Closing cap for the top of a 100 A dropout fuse holder. It clamps the fuse link, seals the top and latches the holder in a sprung contact.

Heights count upward from the end face of the holder's neck.
- **Neck:** M22 x 1.5 male, full thread from −1 to −11 mm; 31 mm shoulder at −14 mm; bore 13 mm.
- **Link button:** 19 mm across, 2 mm thick, lying on the neck. Changed on the ground, cap turned by hand.
- **Contact socket, latched:** 45° walls, 20 mm mouth at 9.57 mm, 11 mm floor at 14.07 mm with a 0.8 mm high rivet head in its centre. Latch depth 3.4 mm. The socket's axis is 2.5° off the neck's and crosses it at 2.9 mm.
- **Room below the contact:** 30 mm diameter, up to 6 mm.
- **Loads:** 53 N spring force; about 80 N sideways to unlatch; 133 N upward per MPa of arc gas.
- **Current:** 100 A from socket to button, 8 kA in a fault.
- Outdoors, −40 to +60 °C, rain.
- 30,000 a year.

The cap carries current, closes a pressure tube and acts as a latch, all on one axis. I turn it from C360 brass bar, which conducts and threads cleanly, and silver it for the two contact faces.

The nose is solid, 19 mm across: 100 A over 283 mm² is only 0.35 A/mm². Its 4 mm corner radius rests on the socket's 45° walls and touches on opposite sides despite the 2.5° lean. A sharp corner would scrape the silver at each closing. The R30 crown stops about 0.25 mm short of the rivet head, so the walls take the spring force.

Inside, a 3 mm relief lets the threading tool run out and holds the whole 2 mm button. The skirt is 14.5 mm deep and ends 1.5 mm above the shoulder, so tightening clamps the button. About 10 mm of thread engages. At the relief the wall is 2 mm under the knurl: 133 N on 153 mm² is 0.9 MPa per MPa of gas.

Sixty grooves, 0.3 mm deep, give fingers a grip on the 27 mm body.

CAD program (FreeCAD, mm):

```python
"""Cap, nose up along +z. z = 0 is the inner face that presses on the link's button, 2 mm above the neck's end face."""

import FreeCAD as App
import Part
from FreeCAD import Vector

THREAD_D = 22
RELIEF_L = 3
CAP_RELIEF_D = 22.4
CAP_D, CAP_SKIRT, CAP_FLOOR, NOSE_D, NOSE_L, NOSE_R, CROWN_R = 27, 14.5, 3, 19, 11, 4, 30
KNURLS, KNURL_DEPTH, CAP_EDGE = 60, 0.3, 0.8
DOWN = Vector(0, 0, -1)

# Nose with a crowned top and a rounded rim
cap = Part.makeCylinder(NOSE_D / 2, NOSE_L)
cap = cap.common(Part.makeSphere(CROWN_R, Vector(0, 0, NOSE_L - CROWN_R)))
rim = [e for e in cap.Edges if e.Length > 2 * NOSE_D and e.CenterOfMass.z > NOSE_L / 2]
cap = cap.makeFillet(NOSE_R, rim)

# Skirt, chamfered at both ends
skirt = Part.makeCylinder(CAP_D / 2, CAP_FLOOR + CAP_SKIRT, Vector(0, 0, CAP_FLOOR), DOWN)
cap = cap.fuse(skirt).removeSplitter()
cap = cap.makeChamfer(CAP_EDGE, [e for e in cap.Edges if e.Length > 3 * CAP_D])

# Knurls
r = CAP_D / 2
corners = [
    Vector(r + KNURL_DEPTH, 0, CAP_FLOOR),
    Vector(r, KNURL_DEPTH, CAP_FLOOR),
    Vector(r - KNURL_DEPTH, 0, CAP_FLOOR),
    Vector(r, -KNURL_DEPTH, CAP_FLOOR),
]
groove = Part.Face(Part.makePolygon(corners + corners[:1]))
groove = groove.extrude(Vector(0, 0, -CAP_FLOOR - CAP_SKIRT))
cap = cap.cut([groove.rotated(Vector(0, 0, 0), Vector(0, 0, 1), i * 360 / KNURLS) for i in range(KNURLS)])

# Thread bore and its relief
cap = cap.cut(Part.makeCylinder(THREAD_D / 2, CAP_SKIRT, Vector(0, 0, 0), DOWN))
cap = cap.cut(Part.makeCylinder(CAP_RELIEF_D / 2, RELIEF_L, Vector(0, 0, 0), DOWN))

result = cap.removeSplitter()
Part.show(result)
```
